Job: hinge the toy's right leg to its hip, and close the leg's inner side there. Datum is the hip shaft's axis, x backward, z up; w runs outward from the car's middle.

**Hinge.** A knuckle on the shaft, 10 x 10 mm, ends at w 45.5. An upright 2 mm pin is fixed in it at w 42.5. The leg swings outward about this pin and must stop at 16°. A 4.5 mm spring at x -9.5 pushes inward from the knuckle's tab at w 42.

**Spreading.** As the leg turns down 86°, a fixed round-nosed post, tip at w 33.2, travels from (-13.6, -8.5) to (-9.4, 13.0), as seen from the leg. It must push the leg out about 6.5°, quickly at first.

**Leg.** Screw bosses end at w 34.8, at (-13, 19.5), (0.5, 20.5) and (-22, 3). They take 2.6 mm tapping screws. The opening to be closed reaches from x -25 to 11 and from z -17 to 24.

**Light.** A 3 mm lamp at (-8, 7) shines out through a lens whose back is at w 48.3. Two 0.8 mm leads come up inboard, outside a crank that ends at w 29.6.

Worst case: 70 N outward at the wheel, 86 mm ahead. Yearly need: 200,000.

At the 16° stop, 70 N × 86 mm is 6 N·m. The stop can lie at most about 9 mm from the pin, so the pin pulls with 650 N or more. That load shapes the part.

It is an ABS moulding: a 1.6 mm plate with two lugs, each about 3 mm thick, above and below the knuckle. A wall between the lugs lies flat on the knuckle at full spread. Ribs 3.8 to 8 mm high carry the load from the lugs to the screws, and round the front one. I expect a slight set at 70 N, so it has to be tested.

The ramp on the inner face rises 0.45 mm within its first 3 mm and then gently, which gives the quick start. A low stud centres the spring.

The lamp sits in a 3.1 mm socket. Two posts end 0.3 mm behind the lens, so it can't fall in. Two pegs with a 1.5 mm gap pinch the pair of leads.

The model, in CadQuery:

```python
"""Right hip cover. The hip shaft's axis, the brief's datum, lies at x = 86, z = 36 here. The left cover is drawn, at y = -w, and then mirrored."""

import math
import cadquery as cq

DRAFT = 1
CLEAR_D = 2.9
PIN_RUN = 2.15
LED_SOCKET = 3.1
HIP = (86, 36)
SPREAD, SPREAD_W = 16, 42.5  # the legs give so far against their springs, about upright pins at this w; the ramp spreads them by only 6.5 degrees
OUTER_LAYER = (27.2, 29.6)
KNUCKLE_HALF = 5
LENS_SEAT = 49.5
HIP_COVER_SCREWS, HIP_COVER_W = [(73, 55.5), (86.5, 56.5), (64, 39)], (33.2, 34.8)
HIP_COVER = [(61, 32, 2), (61, 44, 2), (63.8, 45.2), (70.6, 59.6, 2), (90.4, 60.1, 3), (93.1, 51.5), (93.1, 49),
             (96.7, 44.7, 1), (96.5, 29.3, 1), (82.3, 19.1, 1), (67.6, 26.1, 1)]
HIP_LAMP = (78, 43)
LENS_POSTS = [(69.5, 33.5), (94.4, 35)]
LEG_SPRING_X = 76.5
STOP_W, HIP_CLIP, CLIP_D, CLIP_PITCH = 37, (77.8, 35), 1.8, 3.3  # two pegs pinch the lamp's leads
HIP_COVER_RIBS = [((88.6, 42.4), (88.6, 52.6), 3.8), ((83.5, 42.7), HIP_LAMP, 4.8), (HIP_LAMP, (74.4, 51.6), 3.8), (HIP_LAMP, (64.5, 43), 4.8),
                  ((83.5, 29.2), LENS_POSTS[0], 8), (LENS_POSTS[0], (67.9, 37.5), 6),
                  (LENS_POSTS[0], (63, 35), 4.8)]  # ends and height: from the lugs to the screws, and round the front one
RAMP_POST, RAMP_SLOPE = (72.4, 27.5), 0.03
RAMP_FOOT, RAMP_LEAD, RAMP_LIFT = RAMP_POST[1] + 0.3, 3, 0.45  # the ramp starts steeply, so that the leg spreads at once on its way down and closes only at the end of its way up


def flank(w):
    return cq.Workplane("XZ", origin=(0, -w, 0))


def bearing(a, b):
    """The direction from a to b, in degrees."""
    return math.degrees(math.atan2(b[1] - a[1], b[0] - a[0]))


def shrunk(points, by):
    """The outline moved inward, its corner radii with it."""
    spots = [cq.Vector(p[0], p[1], 0) for p in points]
    hand = math.copysign(1, sum(a.cross(b).z for a, b in zip(spots, spots[1:] + spots[:1])))
    moved = []
    for k, p in enumerate(points):
        before, after = (spots[k] - spots[k - 1]).normalized(), (spots[(k + 1) % len(spots)] - spots[k]).normalized()
        spot = spots[k] + cq.Vector(0, 0, hand).cross(before + after) * (by / (1 + before.dot(after)))
        radius = p[2] if len(p) > 2 else 0
        moved.append((spot.x, spot.y, radius and max(radius - by * hand * math.copysign(1, before.cross(after).z), 0.3)))
    return moved


def height(level, point):
    return level(*point[:2]) if callable(level) else level


def outline(view, level, points):
    """A wire with rounded corners. The level is a number, or a function of the point for a slanted plane."""
    plane, count = cq.Plane.named(view), len(points)
    spots = [plane.toWorldCoords((p[0], p[1], height(level, p))) for p in points]
    ways = [(spots[(k + 1) % count] - spots[k]).normalized() for k in range(count)]
    corners = []
    for k, p in enumerate(points):
        before, after = ways[k - 1], ways[k]
        back = (p[2] if len(p) > 2 else 0) * math.tan(before.getAngle(after) / 2)
        corners.append((spots[k] - before * back, before, spots[k] + after * back))
    edges = []
    for (start, way, end), following in zip(corners, corners[1:] + corners[:1]):
        if (end - start).Length > 1e-6:
            edges.append(cq.Edge.makeTangentArc(start, way, end))
        edges.append(cq.Edge.makeLine(end, following[0]))
    return cq.Wire.assembleEdges(edges)


def block(view, points, a, b, draft=DRAFT):
    """A drafted body from level a to level b."""
    deep = max(abs(height(b, p) - height(a, p)) for p in points)
    top = shrunk(points, deep * math.tan(math.radians(draft)))
    return cq.Workplane(obj=cq.Solid.makeLoft([outline(view, a, points), outline(view, b, top)], True))


def post(at, d, a, b, draft=DRAFT):
    """A round boss or hole of diameter d at level a, which narrows toward level b."""
    return cq.Workplane("XZ", origin=(at[0], -a, at[1])).circle(d / 2).extrude(b - a, taper=draft)


def rib(start, end, a, b, inset=0.1):
    """A flat link round its ends; its far face is smaller."""
    length, angle = math.dist(start, end), bearing(start, end)
    return (
        cq.Workplane("XZ", origin=((start[0] + end[0]) / 2, -a, (start[1] + end[1]) / 2))
        .slot2D(length + 2, 2, angle)
        .workplane(offset=b - a)
        .slot2D(length + 2 - 2 * inset, 2 - 2 * inset, angle)
        .loft(ruled=True)
    )


def make_left_hip_cover():
    # closes the hip, hinges the leg on its knuckle, holds lens, lamp and leads, and carries the spreading ramp
    inner, outer = HIP_COVER_W
    x, z = HIP
    low, high = KNUCKLE_HALF + 0.15, KNUCKLE_HALF + 3.3
    track = [(68.2, RAMP_POST[1]), (75, RAMP_POST[1]), (73.2, 37), (75, 44.5), (81.5, 47.4), (80.5, 51.6), (72.5, 48.5), (67.8, 39)]
    lead = (
        cq.Workplane("YZ", origin=(60, 0, 0))
        .polyline([(share * RAMP_LIFT - inner, RAMP_FOOT + run * RAMP_LEAD) for share, run in ((-1, -1), (2, 2), (2, -1))])
        .close()
        .extrude(x - 60)
    )
    ramp = block("XZ", [(*p, 1) for p in track], inner + 0.5,
                 lambda x, z: inner - RAMP_LIFT - RAMP_SLOPE * (z - RAMP_FOOT - RAMP_LEAD), draft=2).cut(lead)
    lugs = [block("XY", [(x - 5, 1 - outer), (x - 3.6, -SPREAD_W - 3.3, 3.2), (x + 3.4, -SPREAD_W - 3.3, 3.2), (x + 8.5, -SPREAD_W + 3), (x + 8.6, 1 - outer)],
                  lambda _, y: z + s * (low + 0.05 - 0.01 * (y + outer)), lambda _, y: z + s * (high + 0.01 * (y + outer)), draft=2) for s in (1, -1)]

    # the wall between the lugs lies flat on the knuckle when the leg is fully spread
    def stop(w):
        return x + (KNUCKLE_HALF + (SPREAD_W - w) * math.sin(math.radians(SPREAD))) / math.cos(math.radians(SPREAD))

    wall = (
        cq.Workplane("XY", origin=(0, 0, z - low - 1.5))
        .polyline([(stop(inner), -inner), (stop(STOP_W), -STOP_W), (stop(STOP_W) + 0.1, 3 - SPREAD_W), (x + 10, 3 - SPREAD_W), (x + 10.1, -inner)])
        .close()
        .extrude(2 * low + 3)
    )
    ribs = [rib(a, b, outer - 0.5, outer + tall) for a, b, tall in HIP_COVER_RIBS]
    posts = [
        post(HIP_LAMP, 6, inner + 1, outer + 5),
        post((LEG_SPRING_X, z), 3, inner + 1, outer + 1.2, draft=8),
        post(LENS_POSTS[0], 3.2, inner + 1, LENS_SEAT - 1.5),
        post(LENS_POSTS[1], 2.8, SPREAD_W - 3.5, LENS_SEAT - 1.5),
    ]
    pegs = (
        flank(inner + 0.5)
        .pushPoints([(HIP_CLIP[0] + way * CLIP_PITCH / 2, HIP_CLIP[1]) for way in (1, -1)])
        .circle(CLIP_D / 2)
        .extrude(OUTER_LAYER[1] - inner)
        .faces(">Y")
        .edges()
        .chamfer(0.4)
    )

    window = (
        cq.Workplane("XY")
        .box(stop(inner) - x + KNUCKLE_HALF + 0.5, outer - inner, 2 * low, centered=(False, False, True))
        .translate((x - KNUCKLE_HALF - 0.5, -outer, z))
    )
    cover = cq.Workplane("XZ").add(outline("XZ", inner, HIP_COVER)).toPending().extrude(outer - inner).cut(window)
    for body in [*lugs, wall, *posts, *ribs, ramp, pegs]:
        cover = cover.union(body)

    pin = cq.Workplane("XY", origin=(x, -SPREAD_W, z)).circle(PIN_RUN / 2).extrude(9, both=True)
    screws = flank(inner - 3).pushPoints(HIP_COVER_SCREWS).circle(CLEAR_D / 2).extrude(outer - inner + 4)
    return (
        cover.cut(pin)
        .cut(post(HIP_LAMP, 4.2, inner - 3, outer + 3.5))
        .cut(flank(inner).center(*HIP_LAMP).circle(LED_SOCKET / 2).extrude(outer - inner + 6))
        .cut(screws)
    )


result = make_left_hip_cover().mirror("XZ")
```
